Design the hollow elbow of a 20 kg robot arm, 200 a year. Take the middle of the elbow joint's seam as datum. There the joint's output flange, 138 mm in diameter with 16 radial M4 threads, enters the part; the links are 154 mm across at this seam. The forearm's axis runs square to the joint's, 66 mm from the datum plane, and its seam lies 170 mm from the joint's axis. The forearm ends in an 87 mm spigot with 12 radial M3 threads, on a link 100 mm across; the spigot may be as long as the elbow needs, up to 60 mm. The joint drives with up to 459 N m. Two power cores, a data cable and a 6 mm air hose pass inside, and rubber rings 2 mm deep, 12 mm wide at the joint and 10 at the forearm, cover both seams. Flange and spigot each carry a 4 mm dowel that sets the angle. Seen from the elbow, the threads lie 1 mm before each seam's middle and the dowel 1 mm past it, midway between two threads; the flange's dowel points along the forearm, the spigot's away from the joint.

Two sockets at right angles, joined by a smooth hollow body, suit a casting. I choose A356 in sand: 200 a year don't repay a metal die, and a core forms the cable room. The general wall is 5.5 mm; sockets, ring steps and screw seats are machined.

The forearm socket is the critical place. It must carry up to 459 N m on only 87 mm. At 44 mm deep, the moment becomes two forces about 29 mm apart: 459 / 0.029 = 16 kN, or 8 MPa on half the depth. A 10 mm socket would see about 160 MPa, too much for the casting. The long fit is also bonded.

The joint socket, 138 mm wide, needs only 12 mm. Countersunk radial screws hold both spigots, and a slot in each socket takes a dowel that sets the angle. The body narrows from a 59 mm dome radius to 50 at the forearm.

The model, in CadQuery:

```python
"""Elbow."""

import math
import cadquery as cq

ELBOW_OFFSET, ELBOW_R, ELBOW_NECK, ELBOW_WALL = 66, 59, 170, 5.5
RING = 2
ROOT = 34  # the forearm's spigot reaches so much deeper than the usual 10 mm of its size, and is bonded
CLOCK_PIN = (4, 10)
CLOCK_Z = 1


class Size:
    """One size of joint. z runs along its axis from the middle of the seam ring to the cap, and its branch points along x."""

    def __init__(self, radius, band, spigot, radial):
        self.radius = radius  # of the barrel
        self.band = band  # width of the seam ring
        self.spigot = spigot  # radius of what enters a socket
        self.radial = radial  # screws round a socket: count, thread
        self.mouth = band / 2
        self.lip = band / 2 - 1  # end of a socket
        self.floor = -band / 2 - 1  # of a socket
        self.neck = spigot - 3


MEDIUM = Size(77, 12, 69, (16, 4))
SMALL = Size(50, 10, 43.5, (12, 3))
CLEARANCE = {3: 3.4, 4: 4.5}
SUNK = 0.3  # countersunk heads lie so far under the face


def round_rim(radius, count, z):
    """Places round a cylinder; their z points outward."""
    return [
        cq.Location((0, 0, 0), (0, 0, 1), (k + 0.5) * 360 / count) * cq.Location((radius, 0, z), (0, 1, 0), 90)
        for k in range(count)
    ]


def spun(outline):
    """The solid of an (r, z) outline about the z axis."""
    return cq.Workplane("XZ").polyline(outline).close().revolve(360, (0, 0), (0, 1))


def countersunk(places, thread, depth):
    r, sink = CLEARANCE[thread] / 2, round(2.24 * thread + 2 * SUNK, 1)
    hole = spun([(0, 1), (sink / 2 + 1, 1), (r, r - sink / 2), (r, -depth), (0, -depth)]).val()
    return cq.Compound.makeCompound([hole.moved(place) for place in places])


SOCKET_SCREW_Z, SLOT_WIDTH, SLOT_END = -1, CLOCK_PIN[0] + 0.06, CLOCK_Z - CLOCK_PIN[0] / 2 - 0.5


def socket_holes(s):
    """The screws that draw a socket onto its spigot, enough to hold the joint's peak torque by friction; the seam ring hides them."""
    count, thread = s.radial
    return countersunk(round_rim(s.radius - RING, count, SOCKET_SCREW_Z), thread, s.radius - RING - s.neck)


def cut_socket(body, s, place, root=0):
    """The bore for a spigot, the step for the seam ring and the slot for the dowel."""
    bore = spun([(0, s.floor - root), (s.spigot, s.floor - root), (s.spigot, s.lip - 0.5), (s.spigot + 0.5, s.lip), (0, s.lip)])
    step = spun([(s.radius - RING, -s.mouth), (s.radius + 3, -s.mouth), (s.radius + 3, s.lip), (s.radius - RING, s.lip)])
    slot = (
        cq.Workplane("XY")
        .box(s.radius - s.neck, SLOT_WIDTH, s.band, centered=(False, True, False))
        .translate((s.neck, 0, SLOT_END))
    )
    for tool in (bore, step, slot):
        body = body.cut(cq.Workplane(obj=tool.val().moved(place)))
    return body


ELBOW_SOCKET = cq.Location(cq.Plane(origin=(ELBOW_NECK, 0, -ELBOW_OFFSET), xDir=(0, 0, -1), normal=(1, 0, 0)))


def elbow_form(wall, past):
    """A drop along the forearm that flows out into the socket for the elbow joint. With a wall, the room inside; it runs past the sockets' ends."""
    big, small, r = MEDIUM, SMALL, ELBOW_R - wall
    wide, narrow = (big.neck, small.neck) if wall else (big.radius, small.radius)
    end = ELBOW_NECK + small.lip + past
    diagonal = r * math.sqrt(0.5)
    drop = (
        cq.Workplane("XZ")
        .moveTo(-r, -ELBOW_OFFSET)
        .threePointArc((-diagonal, diagonal - ELBOW_OFFSET), (0, r - ELBOW_OFFSET))
        .spline(
            [(ELBOW_NECK - 2 * small.band, narrow - ELBOW_OFFSET)],
            tangents=[(1, 0), (1, 0)],
            includeCurrent=True,
        )
        .lineTo(end, narrow - ELBOW_OFFSET)
        .lineTo(end, -ELBOW_OFFSET)
        .close()
        .revolve(360, (0, -ELBOW_OFFSET), (1, -ELBOW_OFFSET))
    )
    flare = (
        cq.Workplane("XZ")
        .moveTo(r - 1, -ELBOW_OFFSET)
        .spline(
            [(r + 4, -ELBOW_OFFSET / 2), (wide, -big.band - wall / 2)],
            tangents=[(0, 1), (1, 1)],
            includeCurrent=True,
        )
        .lineTo(wide, big.lip + past)
        .lineTo(0, big.lip + past)
        .lineTo(0, -ELBOW_OFFSET)
        .close()
        .revolve(360, (0, 0), (0, 1))
    )
    return drop.union(flare)


elbow = elbow_form(0, 0).cut(elbow_form(ELBOW_WALL, 1))
elbow = cut_socket(elbow, MEDIUM, cq.Location())
elbow = cut_socket(elbow, SMALL, ELBOW_SOCKET, ROOT)
elbow = elbow.cut(cq.Workplane(obj=socket_holes(MEDIUM)))
elbow = elbow.cut(cq.Workplane(obj=socket_holes(SMALL).moved(ELBOW_SOCKET)))

result = elbow
```
